A rover reads floor colours with a small circuit board under its deck; this part holds the board. Datum: the point on the deck's underside straight above the middle of the board's back.

The board measures 31 x 24 x 1.6 mm. The middle of its back lies 24 mm below the datum, and it is tipped 25 degrees about the cross axis, to look down and forward. Its two 2.4 mm holes lie on that axis, 12.6 mm either side, for 2.2 x 9.5 tapping screws. From its back, 8 mm behind the middle, rises a plug 10.2 mm wide and 16.5 mm tall, with seven wires that leave toward the rear.

The deck has M2 clearance holes 5 mm either side of the datum and 0.5 mm behind it. Expect a 10 N tug on the wires. Indoor use; 50 a year.

The plug needs an open middle and the board needs support at its two ends, so the part is an arch: a 3 mm top against the deck and two legs. The legs are 6 mm wide and 19.2 mm apart, which passes the 10.2 mm plug and leaves room to reach the M2 screws between them.

Both legs are cut off at 25 degrees, so the tilt is built in and can't be set wrong. The screw pilots, 1.8 mm across and 9 deep, run square to that cut. The screws enter 7.9 mm after passing the board.

I print it in PLA with the deck face on the bed and the legs upward, free of support. The legs then bend across their layers, the weak direction, so I make them 11 mm long fore and aft. A 10 N tug at 21 mm gives 210 / (2 x 6 x 11² / 6) = 0.9 MPa, which even a poor layer bond bears.

The model, in FreeCAD:

```python
"""Colour bracket. Hangs under the deck (z = 0); its two legs are cut off at the sensor's tilt"""

import FreeCAD as App
import Part
from FreeCAD import Vector

SIDES = (1, -1)  # left, right
M2_CLEAR = 2.4
PILOT_22 = 1.8
PILOT_22_L = 9
LEAD_IN = 0.3
DECK_T = 3
DECK_TOP = 54
DECK_UNDER = DECK_TOP - DECK_T
BRACKET_T = 3
COLOUR_Y = -25.5
COLOUR_Z = 27
COLOUR_TILT = 25
COLOUR_HOLE_X = 12.6
COLOUR_BOLTS, COLOUR_LEG_W, COLOUR_LEG_L = [(s * 5, -25) for s in SIDES], 6, 11

board = App.Placement(Vector(0, 0, COLOUR_Z - DECK_UNDER), App.Rotation(Vector(1, 0, 0), -COLOUR_TILT))

width = 2 * COLOUR_HOLE_X + COLOUR_LEG_W
gap = 2 * COLOUR_HOLE_X - COLOUR_LEG_W
y0 = 1 - COLOUR_LEG_L / 2
bracket = Part.makeBox(width, COLOUR_LEG_L, DECK_UNDER, Vector(-width / 2, y0, -DECK_UNDER))
bracket = bracket.cut(Part.makeBox(gap, COLOUR_LEG_L + 2, DECK_UNDER, Vector(-gap / 2, y0 - 1, -BRACKET_T - DECK_UNDER)))

# inner corners between the legs and the top plate
corners = [
    e for e in bracket.Edges
    if abs(abs(e.CenterOfMass.x) - gap / 2) < 0.01 and abs(e.CenterOfMass.z + BRACKET_T) < 0.01
]
bracket = bracket.makeFillet(1.5, corners)

# everything below the sensor board goes
below = Part.makeBox(2 * DECK_UNDER, 2 * DECK_UNDER, DECK_UNDER, Vector(-DECK_UNDER, -DECK_UNDER, -DECK_UNDER))
bracket = bracket.cut(below.transformed(board.toMatrix()))

for x, y in COLOUR_BOLTS:
    bracket = bracket.cut(Part.makeCylinder(M2_CLEAR / 2, BRACKET_T + 2, Vector(x, y - COLOUR_Y, -BRACKET_T - 1)))

# pilot holes go up into the legs, square to the board, with a 90 degree lead-in
sink_r = PILOT_22 / 2 + LEAD_IN
for s in SIDES:
    foot = Vector(s * COLOUR_HOLE_X, 0, 0)
    pilot = Part.makeCylinder(PILOT_22 / 2, PILOT_22_L, foot)
    sink = Part.makeCone(sink_r, 0, sink_r, foot)
    bracket = bracket.cut(pilot.transformed(board.toMatrix()))
    bracket = bracket.cut(sink.transformed(board.toMatrix()))

result = bracket.removeSplitter()
Part.show(result)
```
